One end of a tilting welding table turns on a fixed pin, which must come out sideways so that the cradle can be lifted clear.

Depths run inward from the upright's machined outer face.
- Upright: 18 mm thick, bored 50 mm, with six M10 threads on a 100 mm circle.
- Cradle bush: bronze, 32 mm bore, from 27.2 to 49 mm. Its flange faces the upright.
- A shoulder on the drive's shaft at the far end stops the cradle one way along the axis. It must be stopped the other way here, with about 0.5 mm of end play.
- Radial load: 4.5 kN when the cradle hits its stop.
- Slow tilting through 55°, in spatter and dust.
- Once fitted, it may stand out at most 40 mm from the upright.
- 500 a year.

A flanged pin, pushed through the upright and screwed on from outside, comes out without moving the cradle. It is turned in one piece from C45 and blackened.

The 31.95 mm journal fills the bush's length. At 4.5 kN the bush sees 4500 / (32 × 21.8) = 6.5 MPa. The pin bends over 11 mm to its shoulder, which gives about 16 MPa.

Behind the journal the pin is 49.97 mm across and locates in the upright's bore. It runs on past the plate to a shoulder at 26.7 mm, 0.5 mm short of the bush's flange. That is the end play, and it limits how far the cradle can drift.

The flange is 125 mm across and 12 mm thick, enough to seat six M10 heads on the 100 mm circle.

A plain bronze bush in dust needs grease, and none could reach the journal past a solid pin. So the pin takes an M6 grease nipple in the middle of its flange. A 5 mm hole runs 54 mm deep from the flange's face, and a 4 mm cross hole leads from it to the side of the journal, 38 mm in from the upright's face and halfway along the bush. The nipple stands about 10 mm proud of the flange, so 22 mm from the upright, where 40 mm is allowed.

The cross hole is set level, clear of the load. The six screws would also let the pin go in 60° round, so a drilled dot on the flange marks the cross hole's side; it is fitted level with the nipple.

The model, in OpenSCAD:

```openscad
// Pivot pin. z = 0 on the upright's outer face and z points outward, so depths into the upright are negative.

$fn = 96;
eps = 0.01;

LEAD_IN = 0.5;
POINT = 0.3;  // a 118 degree drill's point, in diameters

PIVOT_BORE = 50;
FACED = 1;
PIVOT_FLANGE_T = 1.8;  // the bush's flange
TILT_END_PLAY = 0.5;   // the room between it and the pin's shoulder

FLANGE_D = 125;
FLANGE_T = 12;
JOURNAL_D = 31.95;
SEAT_D = PIVOT_BORE - 0.03;
END_Z = FACED - 50;
SHOULDER_Z = FACED - 30 + PIVOT_FLANGE_T + TILT_END_PLAY;

BOLT_PCD = 100;
BOLT_COUNT = 6;
BOLT_HOLE_D = 11;

NIPPLE_D = 6;
NIPPLE_PITCH = 1;
NIPPLE_DEPTH = 8;
NIPPLE_DRILLED = 54;

// A drilled hole from z = 0 down, with the drill's point below its depth.
module drill(d, depth) {
    rotate_extrude()
        polygon([
            [0, -depth - POINT * d],
            [d / 2, -depth],
            [d / 2, eps],
            [0, eps]
        ]);
}

// The turned piece, with its square outer edges chamfered.
module turned_pin() {
    journal_r = JOURNAL_D / 2;
    seat_r = SEAT_D / 2;
    flange_r = FLANGE_D / 2;
    rotate_extrude($fn = 180)
        polygon([
            [0, END_Z],
            [journal_r - LEAD_IN, END_Z],
            [journal_r, END_Z + LEAD_IN],
            [journal_r, SHOULDER_Z],
            [seat_r - LEAD_IN, SHOULDER_Z],
            [seat_r, SHOULDER_Z + LEAD_IN],
            [seat_r, 0],
            [flange_r - LEAD_IN, 0],
            [flange_r, LEAD_IN],
            [flange_r, FLANGE_T - LEAD_IN],
            [flange_r - LEAD_IN, FLANGE_T],
            [0, FLANGE_T]
        ]);
}

difference() {
    turned_pin();

    for (k = [0 : BOLT_COUNT - 1])
        rotate([0, 0, 360 * k / BOLT_COUNT])
            translate([BOLT_PCD / 2, 0, FLANGE_T])
                drill(BOLT_HOLE_D, FLANGE_T + 1);

    // Grease goes in by a nipple in the flange, along the pin and out at the side of the journal.
    translate([0, 0, FLANGE_T]) {
        drill(NIPPLE_D - NIPPLE_PITCH, NIPPLE_DRILLED);
        translate([0, 0, -NIPPLE_DEPTH])
            cylinder(d = NIPPLE_D, h = NIPPLE_DEPTH + eps);
    }

    // along x, which lies level once the pin is fitted
    translate([16, 0, -38])
        rotate([0, 90, 0])
            drill(4, 16);

    // a dot on the outlet's side
    translate([32, 0, FLANGE_T])
        drill(3, 1);
}
```
